Each of a robot's three axes is pulled by an open toothed belt, and both belt ends must be held under the carriage. Take x along the belt from the joint, y outward from the belt's smooth back toward its teeth, and z up from the rail seat.

The belt is HTD 3M, 15 wide, centred at z 10. From its back to the land between the teeth is 1.18. A bought toothed plate, 33 long, presses on the tooth side with two M3 screws at x ±12, z 20.5. The carriage's underside is at z 24, with countersunk M4 holes at x ±5.5, y -4. Behind the belt there is 8.6 of room.

The motor can pull 130 N at its peak. The belt must come off and go back without special tools. We use 900 a year.

A clamp that squeezes the belt by screw force alone would crush it or let it creep. So the block has a heel above the belt, standing 1.18 out from the plane of the belt's back. The toothed plate seats on this heel with its teeth just filling the belt's, and the pull goes through the teeth.

The heel starts at z 17.7, 0.2 above the belt's edge. The block is 33 long like the plate, room for eleven teeth shared by the two ends. It is 8 thick, which fits the space and leaves 2 of metal beside the M4 threads.

A pull of 130 N acts 14 below the carriage. That is 1.8 N m, or at most 83 N on one M4 screw at a 22 mm lever.

It is milled from 6061-T6 with the belt face up, so back face and heel come from one set-up and their 1.18 step is true.

The part in CadQuery (millimetres):

```python
"""Belt anchor. The belt's back lies on y = 0; the clamp plate seats on the heel above it."""

import cadquery as cq

PITCH = {3: 0.5, 4: 0.7, 5: 0.8, 6: 1, 10: 1.5}
CHANNEL_TOP = 24
BELT_BACK = 0.8
BELT_LAND = 0.38
ANCHOR_L = 33
ANCHOR_T = 8
ANCHOR_BOTTOM = 2
HEEL_H = 17.7
ANCHOR_SCREW = 5.5
CLAMP_SCREW = 12
CLAMP_SCREW_H = 20.5


def pair(half):
    return [(-half, 0), (half, 0)]


heel = BELT_BACK + BELT_LAND
anchor = (
    cq.Workplane("YZ")
    .polyline([(-ANCHOR_T, ANCHOR_BOTTOM), (0, ANCHOR_BOTTOM), (0, HEEL_H), (heel, HEEL_H), (heel, CHANNEL_TOP), (-ANCHOR_T, CHANNEL_TOP)])
    .close()
    .extrude(ANCHOR_L / 2, both=True)
)

# A thread at its major diameter; a blind one is drilled three pitches deeper.
anchor = (
    anchor.copyWorkplane(cq.Workplane("XY", origin=(0, -ANCHOR_T / 2, CHANNEL_TOP)))
    .pushPoints(pair(ANCHOR_SCREW))
    .hole(4, 10)
    .pushPoints(pair(ANCHOR_SCREW))
    .hole(4 - PITCH[4], 10 + 3 * PITCH[4])
)
anchor = (
    anchor.copyWorkplane(cq.Workplane("XZ", origin=(0, -ANCHOR_T, CLAMP_SCREW_H)))
    .pushPoints(pair(CLAMP_SCREW))
    .hole(3)
)

result = anchor
```
